This part joins a moulded nylon track wheel to its steel axle and stays in the wheel when that is pulled off. Measure from the axle's collar, outward.

The axle is a hexagon, 21.94 mm across flats. A 6 mm linch pin crosses it at 69 mm and keeps the hub on. The wheel's bore starts at the collar with 36.2 mm and widens to 37.4 mm at its outer face, 56 mm out. Over the first 15.5 mm six keys with rounded noses stand 3.4 mm into the bore; their draft narrows them from 5 mm at the collar to 4.7 mm. In the outer face are five pilot holes for 4.8 mm tapping screws on a 51 mm circle, one of them midway between two keys.

The drive peaks at 90 N m in both directions. Once the track is slack, wheels come off in the field, in mud, with no tools. We build 200 a year.

A 90 N m drive that reverses should not work on a small hexagon in nylon, so the hub takes it in metal and passes it on further out. It is turned from 6061-T6, with a broached hexagon of 22 mm. That leaves 0.06 mm of play, so it slides by hand. Anodising keeps the bore from corroding.

The barrel tapers from 36 to 37.2 mm, following the wheel's moulded bore with 0.1 mm a side. Six slots 5.1 mm wide and 16 mm long take the keys. Each key carries 90 / 6 / 0.0164 = 915 N, about 18 N/mm² on its projected face. That is the mean: the slots are parallel and the keys are not, so they touch at the collar end first. If half the length bears, and the pressure falls off evenly to nothing, it peaks there at 4 x 18 = 72 N/mm². Damp glass-filled nylon breaks at about 100 N/mm², so the keys hold, but they will bed in and gain some play. The slots lie over the flats of the hexagon, where 3.6 mm of wall remains; over a corner it would be 2 mm.

A flange 66 mm across and 5 mm thick lies on the wheel's face. Its five screws only hold the hub in. A short neck brings the length to 65 mm. The linch pin's near side is at 69 - 3 = 66 mm, which leaves a gap of 1 mm. A hub of 66 mm would have only the 0.1 mm of play of the pin in its hole, and grit on the collar or 0.2 mm of excess length would keep the pin out.

The model, in CadQuery:

```python
"""Wheel hub. Z points outward along the axle, and the axle's collar lies at z = -24."""

import math
import cadquery as cq

WHEEL_PCD = 51
WHEEL_POSTS = 5
WHEEL_HEX = 22
HUB_KEYS = 6
HUB_KEY_WIDTH = 5
HUB_KEY_END = -8
CLEARANCE = {2.9: 3.4, 3: 3.4, 4: 4.5, 4.8: 5.5, 5: 5.5, 6: 6.6, 8: 9}
WHEEL_HUB = [
    (34, -24), (36.0214, -23), (37.2, 32), (66, 32), (66, 36), (64, 37),
    (34, 37), (34, 40), (32, 41), (21.8, 41), (21.8, -24),
]  # it ends 1 mm short of the linch pin


hub = (
    cq.Workplane("XZ")
    .polyline([(d / 2, z) for d, z in WHEEL_HUB])
    .close()
    .revolve(360, (0, 0, 0), (0, 1, 0))
)

bore = (
    cq.Workplane("XY", origin=(0, 0, -24))
    .polygon(6, WHEEL_HEX / math.cos(math.radians(30)))
    .extrude(41 + 24)
)

# The keys that carry the torque from the hub into the wheel; they lie over the flats of the axle.
width = HUB_KEY_WIDTH + 0.1
hub_keys = (
    cq.Workplane("XY", origin=(0, 0, -24))
    .polarArray((17.2 + 25) / 2, 180 / HUB_KEYS, 360, HUB_KEYS)
    .slot2D(25 - 17.2 + width, width)
    .extrude(HUB_KEY_END + 24)
)

wheel_screws = (
    cq.Workplane("XY", origin=(0, 0, 32))
    .polarArray(WHEEL_PCD / 2, 0, 360, WHEEL_POSTS)
    .circle(CLEARANCE[4.8] / 2)
    .extrude(5)
)

result = hub.cut(bore).cut(hub_keys).cut(wheel_screws)
```
